A drone's arm folds down for transport. This part joins the arm tube to the hull. Datum: the hull block's end face, on the arm axis; x outward, z up.
- Hinge: 6 mm pin across the arm at x = 1, z = -46, through a hull lug 32 mm wide. Beyond the end face the lug reaches x = 7, from z = -58 to -40. The arm turns 80° down, where material 7 mm below the pin meets the hull's stop.
- In flight 260 N lifts the arm 507 mm outboard of the pin. The hull can bear between z = 45 and 54, over ±33 mm. Below that is a cable window, sealed by a foam gasket glued to this part: 66 mm wide, 84 high, centred at z = 6, 3 thick and squeezed to 2.
- Tube: 50 mm outside, 44 inside, starting at x = 5, with 4.1 mm holes left, right and on top at x = 33.
- Latch: a 4 mm wire, 23 mm clear inside, pulls towards the hull at x = 10.5, z = 66.
- Friction-stay bracket behind, seated at x = 2: M4 threads at ±20, z = 35.
- 240 a year, outdoors.

Thrust gives 260 N x 507 mm = 132 N m about the pin. I put a raised pad at z = 49 to 54, as high as the hull can bear. The pad then takes 1.35 kN and the latch is unloaded in flight.

Milling the part from 6061 makes plate, hinge knuckles and tube collar one piece, with no welds in that load path. The plate is 70 mm wide and 9 mm thick. Above the collar it bends under 1.35 kN x 24 mm, about 34 MPa.

Two knuckles, 18.7 mm wide each, straddle the lug with 0.3 mm of play a side.

The collar holds 44 mm of tube. It is slit and closed by two M4 screws, and three rivets stop the tube turning or pulling out. A 46 mm passage leaves a shoulder for the tube and lets the leads through.

A 20 mm wide horn fits inside the latch wire, which lies in a groove 2.5 mm deep.

CAD program (FreeCAD, mm):

```python
"""Arm flange. Here x = 0 is the plate's face towards the hull, which is x = 2 in the brief; y and z are the same."""

import math
import FreeCAD as App
import Part
from FreeCAD import Vector

LEAD_IN = 0.5
SLIP = 0.1  # play of a tube in its socket
CLEAR = {3: 3.4, 4: 4.5, 5: 5.5, 6: 6.6}
SPUR_HALF = 35
ROOT_GAP = 2
HINGE_Z = -46
HINGE_D = 6
KNUCKLE_R = 6
TOE = 7
LUG_W = 32
LUG_PLAY = 0.3
FLANGE_T, FLANGE_TOP, FLANGE_R, FLANGE_BLEND, LUG_NOTCH = 9, 60, 4, 3.5, 17
HORN_W, HORN_TOP, HOOK_Z, HOOK_W, HOOK_DEPTH = 20, 72, 66, 6, 2.5
PAD_Z = (49, 54)  # bears on the hull block in flight
STRUT_Y = 20
STRUT_Z = 35
TUBE_D = 50
TUBE_SEAT = 3
COLLAR_D = 55
COLLAR_WAY = 46
ROOT_COLLAR = 38
PINCH_W, PINCH_DEPTH, PINCH_Z, PINCH_BLEND, PINCH_SEAT = 18, 38, -32.5, 5.5, 8
PINCH_FROM_END, SLIT_W, SLIT_L, RIVET_FROM_END, RIVET_D = (6, 15), 1.5, 26, 16, 4

UP = Vector(0, 0, 1)
OUT = Vector(1, 0, 0)
LEFT = Vector(0, 1, 0)
RIGHT = Vector(0, -1, 0)
RIVET_SIDES = (RIGHT, LEFT, UP)
STRUT_EYE_HOLES = [Vector(FLANGE_T, s * STRUT_Y, STRUT_Z) for s in (-1, 1)]
ROOT_MOUTH = Vector(FLANGE_T + ROOT_COLLAR, 0, 0)


def pinch_holes(mouth):
    return [Vector(mouth.x - d, -PINCH_W / 2, PINCH_Z) for d in PINCH_FROM_END]


def drill(solid, point, way, d, depth, above=0):
    """Bore from point into the solid; way points out of the face that the hole enters."""
    return solid.cut(Part.makeCylinder(d / 2, depth + above, point - way * depth, way))


def socket(solid, mouth, d, depth):
    """Flat-bottomed bore with a lead-in."""
    profile = Part.makePolygon([
        mouth,
        mouth + Vector(0, 0, d / 2 + LEAD_IN),
        mouth + Vector(-LEAD_IN, 0, d / 2),
        mouth + Vector(-depth, 0, d / 2),
        mouth + Vector(-depth, 0, 0),
        mouth,
    ])
    return solid.cut(Part.Face(profile).revolve(mouth, OUT, 360))


def round_edges(solid, radius, corners):
    """Fillet the edges along x at (y, z) and (-y, z) of each corner."""
    edges = [
        e for e in solid.Edges
        if any(abs(abs(e.CenterOfMass.y) - y) < 0.01 and abs(e.CenterOfMass.z - z) < 0.01 for y, z in corners)
    ]
    return solid.makeFillet(radius, edges)


def make_collar(x, length):
    """Collar with its pinch lug."""
    tube = Part.makeCylinder(COLLAR_D / 2, length, Vector(x, 0, 0), OUT)
    lug = Part.makeBox(length, PINCH_W, PINCH_DEPTH, Vector(x, -PINCH_W / 2, -PINCH_DEPTH))
    collar = tube.fuse(lug).removeSplitter()
    lug_root = -math.sqrt((COLLAR_D / 2) ** 2 - (PINCH_W / 2) ** 2)
    collar = round_edges(collar, PINCH_BLEND, [(PINCH_W / 2, lug_root)])
    return round_edges(collar, 2, [(PINCH_W / 2, -PINCH_DEPTH)])


def finish_collar(solid, mouth, depth):
    """Tube seat, cable way, slit, pinch screws and rivet holes."""
    solid = socket(solid, mouth, TUBE_D + SLIP, depth)
    solid = drill(solid, mouth, OUT, COLLAR_WAY, depth + TUBE_SEAT + 1)
    slit_corner = mouth + Vector(-SLIT_L, -SLIT_W / 2, -1.5 * PINCH_DEPTH)
    solid = solid.cut(Part.makeBox(2 * SLIT_L, SLIT_W, PINCH_DEPTH, slit_corner))
    for point in pinch_holes(mouth):
        solid = drill(solid, point, RIGHT, PINCH_SEAT, 0, PINCH_W)
        solid = drill(solid, point, RIGHT, CLEAR[4], PINCH_W / 2)
        solid = drill(solid, point, RIGHT, 4, PINCH_W + 1)
    for side in RIVET_SIDES:
        point = mouth - OUT * RIVET_FROM_END + side * (COLLAR_D / 2)
        solid = drill(solid, point, side, RIVET_D + SLIP, COLLAR_D / 4)
    return solid


def make_plate():
    toe = HINGE_Z - TOE
    notch_y = LUG_W / 2 + LUG_PLAY
    notch_top = toe + LUG_NOTCH
    half = [
        (notch_y, notch_top),
        (notch_y, toe),
        (SPUR_HALF, toe),
        (SPUR_HALF, FLANGE_TOP),
        (HORN_W / 2, FLANGE_TOP),
        (HORN_W / 2, HORN_TOP),
    ]
    outline = half + [(-y, z) for y, z in reversed(half)] + half[:1]
    plate = Part.Face(Part.makePolygon([Vector(0, y, z) for y, z in outline])).extrude(OUT * FLANGE_T)
    plate = round_edges(plate, FLANGE_R, [(SPUR_HALF, FLANGE_TOP)])
    return round_edges(plate, FLANGE_BLEND, [(HORN_W / 2, FLANGE_TOP), (notch_y, notch_top)])


KNUCKLE_W = SPUR_HALF - LUG_W / 2 - LUG_PLAY
KNUCKLE_YS = (KNUCKLE_W / 2 - SPUR_HALF, SPUR_HALF - KNUCKLE_W / 2)
ROOT_DEPTH = FLANGE_T + ROOT_COLLAR - TUBE_SEAT


def make_knuckle(y):
    """Round towards the hull, square where it runs into the plate."""
    start = y - KNUCKLE_W / 2
    x = -ROOT_GAP / 2
    top = Vector(x, start, HINGE_Z + KNUCKLE_R)
    nose = Vector(x - KNUCKLE_R, start, HINGE_Z)
    bottom = Vector(x, start, HINGE_Z - KNUCKLE_R)
    back = Part.makePolygon([bottom, bottom + OUT * ROOT_GAP, top + OUT * ROOT_GAP, top])
    outline = Part.Wire([Part.Arc(top, nose, bottom).toShape()] + back.Edges)
    return Part.Face(outline).extrude(Vector(0, KNUCKLE_W, 0))


pad = Part.makeBox(ROOT_GAP, 2 * SPUR_HALF, PAD_Z[1] - PAD_Z[0], Vector(-ROOT_GAP, -SPUR_HALF, PAD_Z[0]))
knuckles = [make_knuckle(y) for y in KNUCKLE_YS]
flange = make_plate().multiFuse([make_collar(FLANGE_T, ROOT_COLLAR), pad] + knuckles).removeSplitter()

hook_corner = Vector(FLANGE_T - HOOK_DEPTH, -HORN_W, HOOK_Z - HOOK_W / 2)
flange = flange.cut(Part.makeBox(2 * HOOK_DEPTH, 2 * HORN_W, HOOK_W, hook_corner))
flange = drill(flange, Vector(-ROOT_GAP / 2, -SPUR_HALF, HINGE_Z), RIGHT, HINGE_D, 2 * SPUR_HALF)
for point in STRUT_EYE_HOLES:
    flange = drill(flange, point, OUT, CLEAR[4], FLANGE_T)
flange = finish_collar(flange, ROOT_MOUTH, ROOT_DEPTH)

result = flange.removeSplitter()
Part.show(result)
```
